Under the middle of our ROV hangs a velocity log that must never touch the ground. Please design the plates that guard it, one on each face of the two keel plates: four a year.

Datum is the ground line, below the middle of the bolt row. The keel is 12 mm thick, runs from 188 mm ahead to 197 mm astern, and its lower edge is 105 mm up. It has four 6.6 mm holes, 122 mm up, at 37 and 111 mm to each side. On its inner face, lift posts end 138 mm above the ground. The log is 114 mm across, centred 54 mm astern, and its face is 24 mm up; it needs flowing water round it.

Worst case, the vehicle comes down on a rock and one plate takes all its weight, 1.2 kN. Sea water, rough handling.

The plate must reach the ground line and hang from the keel's four holes, so it is 135 mm high. That overlaps the keel by 30 mm and stays 3 mm under the lift posts. It is 344 mm long at the top, narrowing to a sole with 35 mm corner radii that slides over stones.

I cut it by laser from 6 mm 6061-T6, holes included, and anodise it. A flat profile needs nothing more.

Three windows let water through and save mass. The weak place is the 20 mm strip under the middle window, which is 60 mm wide. With 1.2 kN at its centre, held at both ends, the moment is 1,200 x 60 / 8 = 9 N m, which gives 23 MPa, about a tenth of yield. The four bolts then carry 300 N each. With the load at the end of the sole, an outer bolt takes about 650 N, 18 MPa on the hole's edge. Seven more 6 mm holes are spread over the plate.

CAD program (CadQuery, mm):

```python
"""Cradle plate. x runs astern, y up from the ground line; the brief's datum lies at x = 38, y = 0."""

import cadquery as cq

WINDOW_R = 6
PLATE_T = 6
CRADLE_X, CRADLE_TOP, CRADLE_HALF, CRADLE_KNEE, CRADLE_SOLE = 38, 135, 172, 97, 88
CRADLE_WINDOW_Z, CRADLE_WINDOW, CRADLE_SIDE_WINDOW = (20, 106), 30, (72, 132)
CRADLE_BOLTS, CRADLE_BOLT_Z = (-111, -37, 37, 111), 122
CRADLE_HOLES = [(x, CRADLE_BOLT_Z) for x in (-74, 0, 74)] + [(x, 65) for x in (-124, -51, 51, 124)]
CLEARANCE = {3: 3.4, 4: 4.5, 5: 5.5, 6: 6.6, 8: 9, 10: 11}
SIDES = (-1, 1)                                        # ahead, astern

CRADLE_BOLT_AT = [(CRADLE_X + x, CRADLE_BOLT_Z) for x in CRADLE_BOLTS]


def window(points):
    return cq.Workplane("XY").polyline(points).close().extrude(PLATE_T).edges("|Z").fillet(WINDOW_R)


low, high = CRADLE_WINDOW_Z
side = [(CRADLE_SOLE, 0), (CRADLE_HALF, CRADLE_KNEE), (CRADLE_HALF, CRADLE_TOP)]

part = (
    cq.Workplane("XY")
    .polyline([(CRADLE_X + x, z) for x, z in side] + [(CRADLE_X - x, z) for x, z in side[::-1]])
    .close()
    .extrude(PLATE_T)
    .edges("|Z and (not <Y)")
    .fillet(4)
    .edges("|Z and <Y")
    .fillet(35)
)

left, right = CRADLE_X - CRADLE_WINDOW, CRADLE_X + CRADLE_WINDOW
part = part.cut(window([(left, low), (right, low), (right, high), (left, high)]))
for end in SIDES:
    inner, outer = (CRADLE_X + end * x for x in CRADLE_SIDE_WINDOW)
    part = part.cut(window([(inner, low - 8), (outer + end * 8, high), (inner, high)]))

holes = (
    cq.Workplane("XY")
    .pushPoints([(CRADLE_X + x, z) for x, z in CRADLE_HOLES])
    .circle(3)
    .extrude(PLATE_T)
)
bolt_holes = cq.Workplane("XY").pushPoints(CRADLE_BOLT_AT).circle(CLEARANCE[6] / 2).extrude(PLATE_T)

result = part.cut(holes).cut(bolt_holes)
```
